A turning gripper hangs under a gantry's square ram. This piece closes the ram's lower end and gives the gripper's neck a true seat. It also carries the bumper that ends the upward travel. Datum: the ram's axis.

- Above: 120 mm square tube, welded on; a rail seat reaches 69.5 mm behind the axis.
- Neck: 120 mm square flange with a 59.85 mm spigot, 4 mm high; four M8 screws in a 94 mm square, entering 19 mm; two 6 mm pins 25 mm to the right, 50 mm before and behind.
- Cables pass through the middle.
- Bumper: M8 stud, 89 mm behind the axis, facing up. The carriage's face is 109.5 mm behind.
- Loads: 500 N m of turning; 0.8 kN m of bending; 7.8 kN on the bumper.
- Twelve machines a year, one in each.

The neck needs a centre, a clocking and a flat face. All three can sit in one 20 mm plate of S235, laser-cut and welded to the ram.

The mill bores the 60 mm seat right through, so the same hole takes the neck's spigot, with 0.15 mm of play, and lets the cables down. The two pins fit closer, and so centre the neck as well as clock it. The pin holes are reamed only after welding, since weld heat would shift them. The thickness takes the screws' 19 mm. Bending across the corners puts about 800 / 0.133 = 6.0 kN on a screw, and turning 1.9 kN across it.

A tab 20 mm wide carries the bumper. It ends 105 mm behind the axis, 4.5 mm short of the carriage. At its root the lever is 19.5 mm: 7.8 kN × 19.5 mm over 1,333 mm³ gives 114 MPa, about half the yield stress.

CAD program (CadQuery, mm):

```python
"""Ram flange. The neck's face looks up; the tab on -y carries the upper bumper."""

import cadquery as cq

DOWEL = (6, 20)
LEAD_IN = 0.5  # chamfer of bores, spigots and shaft ends
GROUND = 0.5  # comes off each seat and flank
RAM = 120
RAM_SEAT_T = 10
RAM_BACK = RAM / 2 + RAM_SEAT_T - GROUND
RAM_FLANGE_T, RAM_TAB, RAM_BUMPER_Y = 20, (20, 105), 89
NECK_SCREWS = 94
NECK_PILOT = 60
NECK_DOWELS = [(25, -50), (25, 50)]


def mirrored(half):
    return [*half, *[(-x, y) for x, y in reversed(half)]]


w, reach = RAM_TAB
plate = (
    cq.Workplane("XY")
    .polyline(mirrored([(RAM / 2, RAM / 2), (RAM / 2, -RAM_BACK), (w / 2, -RAM_BACK), (w / 2, -reach)]))
    .close()
    .extrude(RAM_FLANGE_T)
    .faces(">Z")
    .workplane(origin=(0, 0, 0))
    .hole(NECK_PILOT)
    .faces(">Z")
    .edges("%CIRCLE")
    .chamfer(LEAD_IN)
)
plate = (
    plate.faces(">Z")
    .workplane(origin=(0, 0, 0))
    .rarray(NECK_SCREWS, NECK_SCREWS, 2, 2)
    .hole(8)
    .pushPoints([(0, -RAM_BUMPER_Y)])
    .hole(8)
    .pushPoints(NECK_DOWELS)
    .hole(DOWEL[0])
)

result = plate
```
